This part bolts a 3 kW servo motor to its machine and carries the front of the rotor. From the middle of the mounting face, with z outward along the shaft, it meets a 176 mm square seat with a 114.3 mm bore for an h7 pilot 3 mm high, and four M12 bolts on a 200 mm circle at 45°; a 40 × 90 × 23 mm bearing with its front at z = −6.7; a 62 × 7 mm oil seal with its front at z = 2.7; a bearing retainer with four M4 threads on a 100 mm circle at 45°; and, at z = −18, a frame with a 162 mm bore and M8 threads at (47, 78) and every 90° from there. Winding ends fill radii 56 to 76 mm behind z = −21, the bearing brings 3,230 N across and 980 N inward, the frame brings 64 N m, coolant splashes the outside, and 6,000 are needed a year.

The machine's seat, the bearing and the frame must share one axis, so pilot, bearing bore and spigot are turned on one piece. At 6,000 a year a die for A380 pays.

The flange is 18 mm thick for the bolts, but solid metal of that depth would cast badly. Reliefs 12 mm deep in the mounting face leave ribs of 3 mm and a bolt boss at each corner. Behind, an annular well leaves a 5 mm web outside the pilot, stiffened by eight ribs, and about 5 mm of wall round the bearing.

The M8 heads with their spring washers are 10 mm high. They sit in open pockets 11 mm deep, below the mounting face. The spigot has 0.06 mm of play in the frame and a groove for an O-ring. The bearing stands 2.2 mm out of its bore, so a recessed retainer can clamp it without touching the hub. Paint covers the unmachined faces.

The part in CadQuery (millimetres):

```python
"""Front bracket."""

import math
import cadquery as cq

STOCK = 0.5  # on cast faces that are machined
OUTER_DRAFT = 1
INNER_DRAFT = 2
RELIEF_WALL = 3
LEAD = 0.5
EDGE_BREAK = 0.3  # on the edges that facing leaves on flange and frame
SEAL_LEAD, SEAL_LEAD_ANGLE = 1.5, 20  # lead-in of the bores that take an O-ring or the oil seal
CLEAR = {2.5: 2.7, 3: 3.4, 4: 4.5, 6: 6.6, 8: 9}
SPIGOT_H = 6.5
SPIGOT_WALL = 2.5
SPIGOT_PLAY = 0.06
GROOVE_AT = 2
GROOVE_W = 2.1
GROOVE_DEPTH = 1.15
FRONT_REGISTER = 162
FLANGE_T = 18
FLANGE, FLANGE_DIAGONAL, FLANGE_EDGE_R = 176, 230, 3
MOUNT_PCD, MOUNT_HOLE, MOUNT_CHAMFER = 200, 13.5, 1  # for M12 bolts
PILOT_D, PILOT_H = 114.3, 3  # h7
FRONT_POCKET_R, FRONT_POCKET_DEPTH = 10, 11
FRONT_WALL, FRONT_HUB_R, FRONT_RIB_TOP = 5, 50, -16
PILOT_RECESS, PILOT_RECESS_FLOOR, FLANGE_RIM, FLANGE_RELIEF_R, FLANGE_RELIEF_FLOOR, MOUNT_BOSS_R = (35, 53.5), -1.5, 2.8, 110, -12, 11
FRONT_RIBS, RIB_T = 8, 3
FRONT_BEARING, FRONT_BEARING_AT, FRONT_HUB_END = (40, 90, 23), -6.7, -27.5  # ISO 15, 6308
OIL_SEAL, SEAL_SUNK, SEAL_STOP_D, BEARING_RELIEF_D = (40, 62, 7), 0.3, 57, 80  # DIN 3760
RETAINER_PCD = 100
RETAINER_BOSS_D, RETAINER_CBORE, RETAINER_SEAT = 10, 9, -2.5
FRONT_WELL_R = FRONT_REGISTER / 2 - SPIGOT_WALL
OIL_SEAL_AT = PILOT_H - SEAL_SUNK - OIL_SEAL[2]
TIE = (47, 78)  # an M8 housing screw, along and across a flat; the four stand in a pinwheel


def polar(r, angle):
    return (r * math.cos(math.radians(angle)), r * math.sin(math.radians(angle)))


def circle_of(r, count, start):
    return [polar(r, start + k * 360 / count) for k in range(count)]


def lean(height, draft):
    return abs(height) * math.tan(math.radians(draft))


def level(z):
    return cq.Workplane("XY", origin=(0, 0, z))


TIES = [(TIE[0], TIE[1]), (-TIE[1], TIE[0]), (-TIE[0], -TIE[1]), (TIE[1], -TIE[0])]
MOUNT_HOLES = circle_of(MOUNT_PCD / 2, 4, 45)
RETAINER_SCREWS = circle_of(RETAINER_PCD / 2, 4, 45)
SCREW_POCKETS = [
    cq.Location((0, 0, 0), (0, 0, 1), 90 * k) * cq.Location((TIE[0], TIE[1] + FRONT_POCKET_R, 0))
    for k in range(4)
]


def turned(points):
    """A solid of revolution about Z, from (r, z) points."""
    return cq.Workplane("XZ").polyline(points).close().revolve(360, (0, 0, 0), (0, 1, 0))


def well(inner, outer, mouth, floor, draft=INNER_DRAFT):
    """A cored well between two radii, with draft and rounded floor corners."""
    slope = lean(floor - mouth, draft)
    core = turned([(inner, mouth), (inner + slope * (inner > 0), floor), (outer - slope, floor), (outer, mouth)])
    return core.faces(">Z" if floor > mouth else "<Z").edges().fillet(1.5)


def drafted(d, z, height, draft, places=((0, 0),)):
    """Round bosses or cores of diameter d at z, with draft towards their other end."""
    cone = cq.Solid.makeCone(
        d / 2,
        d / 2 - lean(height, draft),
        abs(height),
        cq.Vector(0, 0, z),
        cq.Vector(0, 0, math.copysign(1, height)),
    )
    return cq.Workplane("XY").pushPoints(list(places)).eachpoint(lambda place: cone.moved(place))


def spigot_line(register, z, way):
    """A spigot's outline from its root to its tip, with the O-ring groove."""
    r, floor = (register - SPIGOT_PLAY) / 2, register / 2 - GROOVE_DEPTH
    line = [(r, 0), (r, GROOVE_AT), (floor, GROOVE_AT), (floor, GROOVE_AT + GROOVE_W), (r, GROOVE_AT + GROOVE_W), (r, SPIGOT_H - LEAD), (r - LEAD, SPIGOT_H)]
    return [(x, z + way * h) for x, h in line]


def spigot_cut(register, z, way, inner=0):
    """What the lathe takes off a joint face, its spigot, and the spigot's end as far in as inner."""
    tip, clear = z + way * SPIGOT_H, z + way * (SPIGOT_H + 2 * STOCK)
    return turned([(FLANGE, z), *spigot_line(register, z, way), (inner, tip), (inner, clear), (FLANGE, clear)])


def bore_line(d, mouth, floor, inner, lead=LEAD, angle=45):
    """A bore's outline from its lead-in down to its floor, which runs in to the diameter inner."""
    way = math.copysign(1, floor - mouth)
    return [(d / 2 + lean(lead, angle), mouth), (d / 2, mouth + way * lead), (d / 2, floor), (inner / 2, floor)]


def bore_cut(line):
    return turned([(0, line[0][1]), *line, (0, line[-1][1])])


def widest_face_at(part, z):
    """The level face at a height with the longest outline."""
    faces = [face for face in part.faces("|Z").vals() if abs(face.Center().z - z) < 0.01]
    return max(faces, key=lambda face: face.outerWire().Length())


def corners(face):
    """The vertices at which a face's outline has a corner, not a smooth joint."""
    ends = []
    for edge in face.Edges():
        ends += [(edge.startPoint(), edge.tangentAt(0)), (edge.endPoint(), edge.tangentAt(1))]
    found = []
    for vertex in face.Vertices():
        tangents = [tangent for point, tangent in ends if (point - vertex.Center()).Length < 1e-4]
        if tangents[0].cross(tangents[-1]).Length > 0.01:
            found.append(vertex)
    return found


FRONT_BEARING_BORE = [*bore_line(FRONT_BEARING[1], FRONT_HUB_END, FRONT_BEARING_AT, BEARING_RELIEF_D), (BEARING_RELIEF_D / 2, FRONT_BEARING_AT + LEAD), (SEAL_STOP_D / 2, FRONT_BEARING_AT + LEAD), (SEAL_STOP_D / 2, PILOT_H)]
OIL_SEAL_BORE = bore_line(OIL_SEAL[1], PILOT_H, OIL_SEAL_AT, SEAL_STOP_D, SEAL_LEAD, SEAL_LEAD_ANGLE)
RECESS_RIMS = (PILOT_RECESS[0] - EDGE_BREAK, PILOT_RECESS[1] + EDGE_BREAK)


def flange_reliefs():
    """Reliefs in the mounting face, between its rim, the bolt bosses and eight ribs"""
    webs = [((a[0] + b[0]) / 2, (a[1] + b[1]) / 2) for a, b in zip(TIES, MOUNT_HOLES)]  # webs from the screw pockets to the bosses
    outline = (
        cq.Sketch()
        .rect(FLANGE - 2 * FLANGE_RIM, FLANGE - 2 * FLANGE_RIM)
        .circle(FLANGE_RELIEF_R, mode="i")
        .circle(FRONT_WELL_R + RELIEF_WALL, mode="s")
        .push(SCREW_POCKETS)
        .slot(2 * FRONT_POCKET_R, 2 * (FRONT_POCKET_R + RELIEF_WALL + STOCK), 90, mode="s")
        .reset()
        .push(MOUNT_HOLES)
        .circle(MOUNT_BOSS_R, mode="s")
        .reset()
        .push(webs)
        .circle(MOUNT_BOSS_R / 2, mode="s")
        .reset()
        .parray(MOUNT_PCD / 2, 0, 360, FRONT_RIBS)
        .rect(MOUNT_PCD / 2, RIB_T, mode="s")
        .reset()
        .clean()
    )
    faces = [face.fillet2D(1, corners(face)) for face in outline if face.Area() > 10]
    depth = cq.Vector(0, 0, STOCK - FLANGE_RELIEF_FLOOR)
    cores = [cq.Solid.extrudeLinear(face, depth, INNER_DRAFT) for face in faces]
    return cq.Workplane(obj=cq.Compound.makeCompound(cores)).mirror("XY").translate((0, 0, STOCK))


def front_bracket_casting():
    parting, tip, end, top = -FLANGE_T - STOCK, -FLANGE_T - SPIGOT_H - STOCK, FRONT_HUB_END - STOCK, PILOT_H + STOCK
    flange = (
        cq.Sketch()
        .rect(FLANGE, FLANGE)
        .circle(FLANGE_DIAGONAL / 2, mode="i")
        .reset()
        .vertices()
        .fillet(FLANGE_EDGE_R)
        .reset()
    )
    ribs = (
        level(1 - FRONT_WALL)
        .polarArray((FRONT_HUB_R + FRONT_WELL_R) / 2, 180 / FRONT_RIBS, 360, FRONT_RIBS)
        .rect(FRONT_WELL_R - FRONT_HUB_R + 3, RIB_T + 1)
        .extrude(FRONT_RIB_TOP + FRONT_WALL - 1, taper=INNER_DRAFT)
    )
    pockets = (
        level(-FRONT_POCKET_DEPTH)
        .placeSketch(cq.Sketch().push(SCREW_POCKETS).slot(2 * FRONT_POCKET_R, 2 * FRONT_POCKET_R, 90).reset())
        .extrude(FRONT_POCKET_DEPTH + 2 * STOCK, taper=-INNER_DRAFT)
    )
    return (
        level(parting)
        .placeSketch(flange)
        .extrude(FLANGE_T + 2 * STOCK, taper=OUTER_DRAFT)
        .union(drafted(PILOT_D + 3 * STOCK, STOCK, PILOT_H, INNER_DRAFT))
        .union(drafted(FRONT_REGISTER + 3 * STOCK, parting, tip - parting, INNER_DRAFT))
        .cut(well(FRONT_HUB_R, FRONT_WELL_R, tip, -FRONT_WALL))
        .union(drafted(2 * FRONT_HUB_R, tip, end - tip, INNER_DRAFT))
        .union(ribs)
        .union(drafted(RETAINER_BOSS_D + 1, 1 - FRONT_WALL, end + FRONT_WALL - 1, 1.5 * OUTER_DRAFT, RETAINER_SCREWS))
        .cut(well(0, FRONT_BEARING[1] / 2 - STOCK, end, FRONT_BEARING_AT - STOCK, OUTER_DRAFT * 1.5))
        .cut(well(0, OIL_SEAL[1] / 2 - STOCK, top, OIL_SEAL_AT + STOCK, 3))
        .cut(well(*PILOT_RECESS, top, PILOT_RECESS_FLOOR, 3))
        .cut(drafted(RETAINER_CBORE, RETAINER_SEAT, top - RETAINER_SEAT, -3, RETAINER_SCREWS))
        .cut(pockets)
        .cut(flange_reliefs())
    )


def flange_rims(bracket):
    """The outline of the flange's back, that of its mounting face, and the rims of the reliefs and bolt holes in this."""
    rear, front = widest_face_at(bracket, -FLANGE_T), widest_face_at(bracket, 0)
    _pilot_root, *openings = sorted(front.innerWires(), key=lambda wire: -wire.Length())
    return rear.outerWire(), front.outerWire(), *openings


face = [(FLANGE, 0), (PILOT_D / 2, 0), (PILOT_D / 2, PILOT_H - LEAD), (PILOT_D / 2 - LEAD, PILOT_H), (0, PILOT_H), (0, 2 * PILOT_H), (FLANGE, 2 * PILOT_H)]
bracket = (
    front_bracket_casting()
    .cut(spigot_cut(FRONT_REGISTER, -FLANGE_T, -1, FRONT_WELL_R - SPIGOT_WALL))
    .cut(level(FRONT_HUB_END).rect(2 * FLANGE, 2 * FLANGE).extrude(-10))
    .cut(turned(face))
    .cut(bore_cut(FRONT_BEARING_BORE))
    .cut(bore_cut(OIL_SEAL_BORE))
)
rear = cq.Workplane(cq.Plane((0, 0, -FLANGE_T), (1, 0, 0), (0, 0, -1)))
bracket = (
    bracket.copyWorkplane(rear)
    .pushPoints(MOUNT_HOLES)
    .cskHole(MOUNT_HOLE, MOUNT_HOLE + 2 * MOUNT_CHAMFER, 90)
)
bracket = (
    bracket.copyWorkplane(level(PILOT_H))
    .pushPoints(TIES)
    .hole(CLEAR[8])
    .pushPoints(RETAINER_SCREWS)
    .hole(CLEAR[4])
)
bracket = bracket.newObject([edge for rim in flange_rims(bracket) for edge in rim.Edges()]).chamfer(EDGE_BREAK)
inner, outer = RECESS_RIMS
bracket = bracket.cut(turned([(inner, PILOT_H), (inner + LEAD, PILOT_H - LEAD), (outer - LEAD, PILOT_H - LEAD), (outer, PILOT_H)]))

result = bracket
```
